- Carries three bristle tufts that sweep dirt from a room's edges toward a floor robot's mouth.
- Heights are from the floor, on the shaft's axis. The robot's underside is at 10 mm, with a 16.3 mm hole round the shaft.
- The shaft ends in a 5.5 mm square from 12.5 down to 6.0 mm. It takes a 2.2 x 8 screw in its end, where a gate stub of up to 0.5 mm may stand off-centre.
- Tufts: butt 3 mm in diameter and 11 mm long, 68 mm overall. Their tips must reach 80 mm from the axis and press on the floor.
- About 143 rpm; 0.04 N m running, 0.24 N m when stalled.
- It meets rugs, cables, hair and door sills.
- 100,000 a year.

This hub hits things all day, so it is soft: TPU, moulded, with a rounded lower edge round its body. Its body is 22 mm across and stands between 2.5 and 9.4 mm, which leaves 0.6 mm under the robot. A 10 mm neck goes up through the hole to the shaft's shoulder.

The square socket is 0.3 mm smaller than the shaft, so it grips without rattle. A shallow cross in its floor takes the gate stub whichever way round the hub is fitted. Below the socket a web, 1.5 mm thick but only 1 mm under the cross, carries the screw, whose head is sunk so that it catches no threads.

Three short arms, 5.6 mm wide, hold the tufts. Their holes are 2.7 mm for the 3 mm butts and begin 12 mm from the axis, so 12 + 68 gives the 80 mm reach. They droop 8° to press the bristles down. The arms reach furthest out and meet rugs and sills first. Square lower edges, 3 mm above the floor, would catch on them, so these are rounded to a 1 mm radius. Sloping holes would need three slides in the mould, so they are drilled afterwards. A ring-shaped recess in the top keeps the body's walls near 2 mm. The arms are moulded solid, 5.6 mm thick, so they cool last and may sink.

The model, in CadQuery:

```python
"""Brush hub."""

from math import cos, radians, sin, tan
import cadquery as cq

WALL = 2
DRAFT = 1
STEEP = 0.6
SOFT_PRESS = 0.3  # interference of a seat in TPU
SMALL_CLEAR = 2.5
FLOOR = 10
CASE_T = 1.8
BUSH_L = 8
SQUARE = 5.5
SQUARE_L = 6.5
SHOULDER = -CASE_T - BUSH_L - 0.5  # where an output shaft's square begins
TUFTS = 3
TUFT_ROOT = 12
TUFT_Z = 6.6
TUFT_DROOP = 8
TUFT_D = 3
BRUSH_CASE_Z = 22.8
BRUSH_FOOT_Z = 2.5
BRUSH_WEB = 1.5


def level(z):
    return cq.Workplane("XY", origin=(0, 0, z))


def socket_relief(floor):
    """A cross in the floor of a hub's socket takes the gate's vestige on the shaft's end, whichever way round it goes in."""
    bar = level(floor).rect(4.8, 1.8).extrude(-0.5, taper=DRAFT)
    return bar.union(bar.rotate((0, 0, 0), (0, 0, 1), 90))


TUFT_HOLE, TUFT_SOCKET = TUFT_D - SOFT_PRESS, 10
BRUSH_SCREW_Z = BRUSH_CASE_Z + SHOULDER - SQUARE_L - BRUSH_WEB


def make_brush_hub(drilled=True):
    foot, floor, top = BRUSH_FOOT_Z, BRUSH_SCREW_Z + BRUSH_WEB, FLOOR - 0.6
    end = BRUSH_CASE_Z + SHOULDER

    hub = (
        cq.Workplane("XZ")
        .polyline([(0, foot), (10.5, foot), (11, top), (0, top)])
        .close()
        .revolve(360, (0, 0, 0), (0, 1, 0))
        .edges("<Z")
        .fillet(3)
    )

    arm_start, arm_end, arm_width = 8, TUFT_ROOT + 7, 5.6
    arms = (
        level(top - 0.8)
        .polarArray((arm_start + arm_end) / 2, 0, 360, TUFTS)
        .slot2D(arm_end - arm_start + arm_width, arm_width)
        .extrude(foot + 0.5 - (top - 0.8), taper=2)
        .faces("<Z")
        .edges()
        .fillet(1)  # rounded below, where rugs and sills meet them
    )
    hub = hub.union(arms)
    hub = hub.union(level(top).circle(5).extrude(end - top, taper=DRAFT))

    groove_floor = foot + WALL
    lean = (top - groove_floor) * tan(radians(2))
    groove = (
        cq.Workplane("XZ")
        .polyline([(5.1, top), (9, top), (9 - lean, groove_floor), (5.1 + lean, groove_floor)])
        .close()
        .revolve(360, (0, 0, 0), (0, 1, 0))
    )
    hub = hub.cut(groove)

    side = SQUARE - SOFT_PRESS
    hub = hub.cut(level(end).rect(side, side).extrude(floor - end, taper=STEEP))
    hub = hub.cut(socket_relief(floor))
    hub = hub.cut(level(foot).circle(4.8 / 2).extrude(BRUSH_SCREW_Z - foot))  # a sunk screw holds it on its shaft
    hub = hub.cut(level(BRUSH_SCREW_Z).circle(SMALL_CLEAR / 2).extrude(floor - BRUSH_SCREW_Z))

    if drilled:
        droop = radians(TUFT_DROOP)
        root = cq.Plane(origin=(TUFT_ROOT, 0, TUFT_Z), xDir=(0, 1, 0), normal=(cos(droop), 0, -sin(droop)))
        tuft = cq.Workplane(root).circle(TUFT_HOLE / 2).extrude(TUFT_SOCKET + 3)
        for k in range(TUFTS):
            hub = hub.cut(tuft.rotate((0, 0, 0), (0, 0, 1), 360 / TUFTS * k))
    return hub


result = make_brush_hub()
```
